A vacuum carafe's outer wall ends in a straight foot of 132 mm bore, from 0.6 to 8.6 mm above the table. The part wanted here closes that foot tight, with its weld at the 0.6 mm edge, and bears 1 bar of air from below with vacuum above.

The vacuum is drawn through this part in a furnace with the jug standing mouth down; a bead of solder glass then melts at the centre and seals the way, setting about 5 mm wide. On the vacuum side it must offer an even seat 24 mm across, centred 51 mm from the axis, for a getter's holder. The inner vessel's floor hangs above, at 21 mm in the centre. A base cover 130.5 mm across slides in from below, up to 4.5 mm height. Yearly number: 100,000.

Air pushes up on this part with about 1.4 kN (13,700 mm² × 0.1 MPa). A flat sheet would take that in bending, about 670 MPa at 0.7 mm thickness. I dome it toward the vacuum instead, rising 8.5 mm from rim to crown, which would bring the stress to about 19 MPa for a cap of 260 mm radius. The dome as drawn follows that cap with two cones, and their hoop stress is higher: 0.1 × 66 / (0.7 × sin 11.3°) = 48 MPa at the rim, and 0.1 × 36 / (0.7 × sin 4.8°) = 61 MPa at the knee between them. 304 yields at about 205 MPa. Bending at the rim's corner and at the knee comes on top and isn't in these sums.

It is drawn from 0.7 mm 304 stainless. The upright rim fits the foot and ends level with it, so one edge weld joins both. The rim's 130.6 mm bore stays straight up to about 4.5 mm, which takes the base cover.

The dome's outer zone is a plain cone at 11 degrees, wide enough for the getter's holder. At the centre a 2 mm dimple rises toward the vacuum. With the jug mouth down it becomes a small cup that keeps the melting glass over the hole. The hole is 1.5 mm, pierced last. The dimple's top, at 17.5 mm, stays 3.5 mm below the inner floor.

CAD program (FreeCAD, mm):

```python
"""Outer bottom."""

import math

import FreeCAD as App
import Part
from FreeCAD import Vector

FOOT_R = 66.5
SHEET = 0.5
BOTTOM_SHEET = 0.7
EDGE_Z = 0.6
BOTTOM_R, BOTTOM_Z, KNEE_R, KNEE_Z, CROWN_Z = FOOT_R - SHEET, 7, 36, 13, 15.5  # the outer bottom's dome
DIMPLE_R, DIMPLE_Z, EXHAUST_D = 6, 17.5, 1.5  # evacuation port


def profile(*corners):
    """A closed section in the XZ plane through corners (x, z) or (x, z, radius)."""
    points = [Vector(c[0], 0, c[1]) for c in corners]
    ends, arcs = [], []
    for i, corner in enumerate(corners):
        point = points[i]
        start = end = point
        if len(corner) == 3:
            radius = corner[2]
            before = (point - points[i - 1]).normalize()
            after = (points[(i + 1) % len(points)] - point).normalize()
            half = before.getAngle(after) / 2
            start = point - before * (radius * math.tan(half))
            end = point + after * (radius * math.tan(half))
            middle = point + (after - before).normalize() * (radius / math.cos(half) - radius)
            arcs.append(Part.Arc(start, middle, end).toShape())
        else:
            arcs.append(None)
        ends.append((start, end))
    edges = []
    for i, arc in enumerate(arcs):
        edges.append(Part.LineSegment(ends[i - 1][1], ends[i][0]).toShape())
        if arc:
            edges.append(arc)
    return Part.Face(Part.Wire(edges))


def sheet(corners, thickness):
    """The section of a drawn wall: corners lie on one face, and the metal to the left of their run."""
    points, other = [Vector(c[0], 0, c[1]) for c in corners], []
    runs = [(b - a).normalize() for a, b in zip(points, points[1:])]
    for corner, point, before, after in zip(corners, points, runs[:1] + runs, runs + runs[-1:]):
        moved = point + Vector(0, -1, 0).cross(before + after) * (thickness / (1 + before.dot(after)))
        inside = before.cross(after).y < 0
        other.append((moved.x, moved.z, *(r - thickness if inside else r + thickness for r in corner[2:])))
    return profile(*corners, *other[::-1])


OUTER_BOTTOM = [(BOTTOM_R, EDGE_Z), (BOTTOM_R, BOTTOM_Z, 3), (KNEE_R, KNEE_Z, 60), (DIMPLE_R, CROWN_Z, 2), (DIMPLE_R / 2, DIMPLE_Z, 2.5), (0, DIMPLE_Z)]

bottom = sheet(OUTER_BOTTOM, BOTTOM_SHEET).revolve(Vector(0, 0, 0), Vector(0, 0, 1), 360)
bottom = bottom.cut(Part.makeCylinder(EXHAUST_D / 2, 2 * DIMPLE_Z))

result = bottom
Part.show(result)
```
